Each rotor pod of a cleaning drone carries a signal light on its outer end, so that the pilot can read the aircraft's attitude from the ground. We need the clear cover for it.

- Pod face: flat over a width of 43 mm; two M3 threads at 28 mm pitch, level.
- Light board: 36 x 18 x 1.6 mm, flat on that face, held by the same two screws. Three LEDs sit between the screws. The cover must press the board to the face.
- Gasket: a 2 mm silicone frame round the board, 42 x 24 mm outside, to be squeezed to 1.6 mm.
- Screws: M3 x 10 button heads on 7 mm nylon washers 0.5 mm thick. They must not stand out.
- Exposed to sun, rain, spray and knocks in the van.
- Yearly need: 900 pieces.

Clear, tough and 900 a year: that points to injection-moulded polycarbonate. Acrylic is as clear, but cracks sooner under screws and knocks. The grade must be UV-stabilised, as plain polycarbonate yellows and turns brittle in the sun.

The cover is a 42 x 24 mm box, 10.5 mm deep, with an even 1.6 mm wall. Its sides lean 5 degrees for release, and the front edges are rounded by 2.4 mm.

The screws sit in two wells, 7.4 mm wide for the washers and open toward the ends. Their floors lie level with the rim. The board is 1.6 mm thick, so when the floors land on it the rim stands 1.6 mm off the pod. That sets the gasket's squeeze without a separate stop, and clamps the board. The floors are 1.6 mm thick too, which leaves 6.3 mm of screw in the pod. The wells lean 2 degrees, and pins in the core form the 3.4 mm holes.

CAD program (FreeCAD, mm):

```python
"""Lens."""

import math

import FreeCAD as App
import Part
from FreeCAD import Vector

CLEAR_M3 = 3.4
LENS_W, LENS_H, LENS_DEPTH, LENS_WALL, LENS_PITCH, LENS_WELL = 42, 24, 10.5, 1.6, 28, 7.4


def outline(arcs):
    """Closed wire through the arcs, joined by straight lines."""
    edges = []
    for arc, following in zip(arcs, arcs[1:] + arcs[:1]):
        start = arc.valueAt(arc.LastParameter)
        end = following.valueAt(following.FirstParameter)
        edges += [arc, Part.makeLine(start, end)]
    return Part.Wire(edges)


def rounded(length, width, radius, z=0):
    x, y = length / 2 - radius, width / 2 - radius
    corners = [(x, y, 0), (-x, y, 90), (-x, -y, 180), (x, -y, 270)]
    return outline([
        Part.makeCircle(radius, Vector(cx, cy, z), Vector(0, 0, 1), angle, angle + 90)
        for cx, cy, angle in corners
    ])


def slot(x, length, width, z=0):
    ends = [(x + length / 2, -90), (x - length / 2, 90)]
    return outline([
        Part.makeCircle(width / 2, Vector(cx, 0, z), Vector(0, 0, 1), angle, angle + 180)
        for cx, angle in ends
    ])


def rounded_block(length, width, radius, height, top_radius):
    """Block with 5 degrees of draft and a filleted top."""
    inset = height * math.tan(math.radians(5))
    bottom = rounded(length, width, radius)
    top = rounded(length - 2 * inset, width - 2 * inset, radius - inset, height)
    block = Part.makeLoft([bottom, top], True, True)
    top_edges = [e for e in block.Edges if e.BoundBox.ZMin > height - 0.01]
    return block.makeFillet(top_radius, top_edges)


def slot_blocks(width, z=0):
    """Pair of slots that widen upwards by 2 degrees."""
    growth = LENS_DEPTH * math.tan(math.radians(2))
    blocks = []
    for x in (-(LENS_PITCH + 10) / 2, (LENS_PITCH + 10) / 2):
        bottom = slot(x, 10, width, z)
        top = slot(x, 10, width + 2 * growth, z + LENS_DEPTH)
        blocks.append(Part.makeLoft([bottom, top], True, True))
    return blocks


LENS_SCREWS = [(-LENS_PITCH / 2, 0), (LENS_PITCH / 2, 0)]


def make_lens():
    lens = rounded_block(LENS_W, LENS_H, 6, LENS_DEPTH, 2.4)
    room = rounded_block(LENS_W - 2 * LENS_WALL, LENS_H - 2 * LENS_WALL, 6 - LENS_WALL, LENS_DEPTH - LENS_WALL, 0.8)
    # the floors of the screw wells stop on the light board and press it to the mount
    for block in slot_blocks(LENS_WELL + 2 * LENS_WALL):
        room = room.cut(block)
    lens = lens.cut(room)
    for well in slot_blocks(LENS_WELL, LENS_WALL):
        lens = lens.cut(well)
    for x, y in LENS_SCREWS:
        lens = lens.cut(Part.makeCylinder(CLEAR_M3 / 2, LENS_DEPTH + 2, Vector(x, y, -1)))
    return lens.removeSplitter()


result = make_lens()
Part.show(result)
```
